- Closes a centrifuge's chamber; opened by its front edge, one-handed.
- Datum: rotor axis and deck surface; x rearward, y left, z up, mm.
- Housing below: 192 square, corners 22.
- Hinge: two fixed lugs, 3.4 thick, at y ±41.5, with 3 x 10 pins at x 91.5, z 13. Opens 100°.
- Striker: M6 thread at (-81, 69), seat at z 6; pulls down with 216 N when someone lifts the locked front edge with 200 N.
- Liner, 186 square, top face z 3.5; 3.5 mm tapping screws at (±33, ±55). Room air goes down through a 66 mm hole at its centre; warm air comes up through slits behind x 62. A foam seal ring under it, radii 84.5 to 87.5, presses on the deck.
- Magnet, 6 x 3, at (-60, 80), just above the liner.
- Rotor cover reaches z 5.5 within radius 23, spinning.
- Room air must come in at the front and warm air leave at the rear, unmixed.
- Wiped with ethanol. 4,000 a year.

The lid is pulled at its front, held at one corner and hinged at the rear, so it has to be stiff. I die-cast it in A380 as a shallow box, 192 mm square and 19 mm high, with a 2.5 mm top and walls. The ceiling lies 12 mm above the spinning cover.

A slot of 140 x 6 mm in the front wall is both the finger grip and the air inlet. It needs a slide in the die. Five vents, open from below, let air out at the rear, and the outer two also clear the hinge lugs. A rib across the lid, 60 mm behind the axis, parts the two streams.

The pins lie in forks that open downward and so come straight out of the die. Bosses beside them take a strip that closes the forks. Each pin is kept in place by a rib at one end and a screw at the other.

An 11 mm boss is tapped M6 for the striker. Cored bosses take the liner screws and the magnet.

The model, in CadQuery:

```python
"""Lid. The origin lies on the rotor axis, 238 below the deck's surface."""

import math
import cadquery as cq


def tan(degrees):
    return math.tan(math.radians(degrees))


def mirrored(*points):
    return [(x, side * y) for x, y in points for side in (1, -1)]


WALL, DRAFT = 2.5, 1
TOWER = 192
TOWER_R = 22
TOWER_Z = 235.5
PILOT = 3.1  # cored for 3.5 tapping screws in cast aluminium
DECK_Z = TOWER_Z + WALL
LID_Z, LID_H = DECK_Z + 1, 19
CEILING_Z = LID_Z + LID_H - WALL
LINER_Z = LID_Z + 0.5
LINER_T = 2
LINER_SCREWS = mirrored((33, 55), (-33, 55))
SEAL_R = 84.5
SEAL_W = 3
PARTITION_X = 60
HINGE_X = 91.5
HINGE_Z = 251
HINGE_PIN_L = 10
HINGE_Y = 41.5
FORK_R = 1.6
FORK_OUT = 3.15
BRACKET_X = 85.5
FORK_Z, BRACKET_SCREWS = HINGE_Z - FORK_R, mirrored((BRACKET_X, HINGE_Y - 14.5), (BRACKET_X, HINGE_Y + 7))
PIN_Y, PIN_END, KEEPER_L = HINGE_Y - 1, HINGE_PIN_L / 2 + 0.3, 7  # each pin lies between a rib and the head of a keeper screw
KEEPERS = [(x, y, HINGE_Z + 1.3) for x, y in mirrored((HINGE_X - 1.9, PIN_Y - PIN_END - 2.8))]
GRIP_SLOT, GRIP_SLOT_Z = (140, 6), 248.5
LID_VENTS = [(0, 12), (15, 12), (-15, 12), (34, 21), (-34, 21)]
STRIKER_X = -81
STRIKER_Y = 69
STRIKER_Z = 244
STRIKER_THREAD = 6
STRIKER_HOLE = 11.5
REED = (-60, 80)
MAGNET_D = 6
MAGNET_H = 3


def rounded(length, width, corner):
    return cq.Sketch().rect(length, width).vertices().fillet(corner)


def turned(profile):
    """A round body from its half section, as (radius, z)."""
    return cq.Workplane("XZ").polyline(profile).close().revolve(360, (0, 0, 0), (0, 1, 0))


def pad(length, width, root, end, corner=0.5, draft=DRAFT):
    """A drafted block that has these sizes at its end and grows toward its root."""
    more = abs(end - root) * tan(draft)
    return (
        cq.Workplane("XY")
        .placeSketch(
            rounded(length + 2 * more, width + 2 * more, corner + more).moved(cq.Location(cq.Vector(0, 0, root))),
            rounded(length, width, corner).moved(cq.Location(cq.Vector(0, 0, end))),
        )
        .loft(ruled=True)
    )


def boss(d, root, end, draft=DRAFT):
    """A drafted pin of diameter d at its end."""
    return turned([(0, root), (d / 2 + abs(end - root) * tan(draft), root), (d / 2, end), (0, end)])


def at(places, body):
    """Copies of a body at these places."""
    shape = body.val()
    return cq.Workplane("XY").pushPoints(places).eachpoint(lambda place: shape.moved(place))


def level(body, z):
    return body.edges().filter(lambda edge: abs(edge.Center().z - z) < 0.01)


def lid_vents():
    return cq.Workplane("XY").newObject(
        [
            pad(10, width - 1.5, LID_Z - 1, CEILING_Z, draft=2.5).translate((TOWER / 2, y, 0)).val()
            for y, width in LID_VENTS
        ]
    )


def grip_slot():
    side = cq.Plane.named("YZ", (-TOWER / 2, 0, GRIP_SLOT_Z))
    return cq.Workplane(obj=pad(*GRIP_SLOT, -10, 4, 1, 3).val().moved(cq.Location(side)))


def lid_relief():  # the rear edge swings 1 clear of the deck
    return pad(100, 2 * TOWER, LID_Z - 1, LID_Z + 1, draft=30).translate((HINGE_X + 50.5, 0, 0))


def lid_fork():
    slot = (
        cq.Workplane("XZ", origin=(HINGE_X, 0, FORK_Z))
        .slot2D(4 * FORK_R, 2 * FORK_R, 90)
        .extrude(3, both=True)
    )
    return pad(16, 2.6, CEILING_Z, FORK_Z, draft=2).translate((HINGE_X - 4.5, 0, 0)).cut(slot)


def lid_casting():
    liner_top = LINER_Z + LINER_T
    base = cq.Workplane("XY", origin=(0, 0, LID_Z))
    body = base.placeSketch(rounded(TOWER, TOWER, TOWER_R)).extrude(LID_H, taper=DRAFT)
    body = level(body, LID_Z + LID_H).fillet(2)
    cavity = (
        cq.Workplane("XY", origin=(0, 0, LID_Z))
        .placeSketch(rounded(TOWER - 2 * WALL, TOWER - 2 * WALL, TOWER_R - WALL))
        .extrude(LID_H - WALL, taper=2)
    )
    body = body.cut(cavity)
    for places, d, end in (
        (LINER_SCREWS, 7, liner_top),
        ([REED], MAGNET_D + 3.5, liner_top),
        (BRACKET_SCREWS, 7, FORK_Z),
        ([(STRIKER_X, STRIKER_Y)], 11, STRIKER_Z),
    ):
        body = body.union(at(places, boss(d, CEILING_Z, end, 2)))
    # air guides
    guides = [(x, y) for x in (-51, 51) for y in (-17, 0, 17)]
    body = body.union(at(guides, pad(38, 1.5, CEILING_Z, liner_top, 0.7, 2)))
    # ribs behind the seal
    body = body.union(at(mirrored((0, SEAL_R + SEAL_W / 2)), pad(100, 1.5, CEILING_Z, liner_top, 0.7, 2)))
    # parts the air that comes in at the front from that which leaves at the rear
    body = body.union(at([(PARTITION_X, 0)], pad(1.5, TOWER - WALL, CEILING_Z, liner_top, 0.7, 2)))
    body = level(body, CEILING_Z).fillet(1)
    return (
        body.cut(at(LINER_SCREWS, boss(PILOT, liner_top, liner_top + 8.4)))
        .cut(at([REED], boss(MAGNET_D + 0.1, liner_top, liner_top + MAGNET_H + 0.1)))
        .cut(lid_vents())
        .cut(grip_slot())
        .cut(lid_relief())
        .union(at(mirrored((0, HINGE_Y - FORK_OUT), (0, HINGE_Y + FORK_OUT)), lid_fork()))
        .union(at(mirrored((HINGE_X - 0.5, PIN_Y + PIN_END + 1)), pad(7, 1.9, CEILING_Z, FORK_Z)))
        .union(at([(x - KEEPER_L / 2, y) for x, y, z in KEEPERS], pad(KEEPER_L - 0.2, 10, CEILING_Z, FORK_Z)))
        .cut(at(BRACKET_SCREWS, boss(PILOT, FORK_Z, FORK_Z + 7)))
    )


result = lid_casting().cut(
    cq.Workplane("XY", origin=(STRIKER_X, STRIKER_Y, STRIKER_Z)).circle(STRIKER_THREAD / 2).extrude(STRIKER_HOLE)
)
for keeper in KEEPERS:
    result = result.cut(cq.Workplane("YZ", origin=keeper).circle(1.5).extrude(-(KEEPER_L + 1)))
```
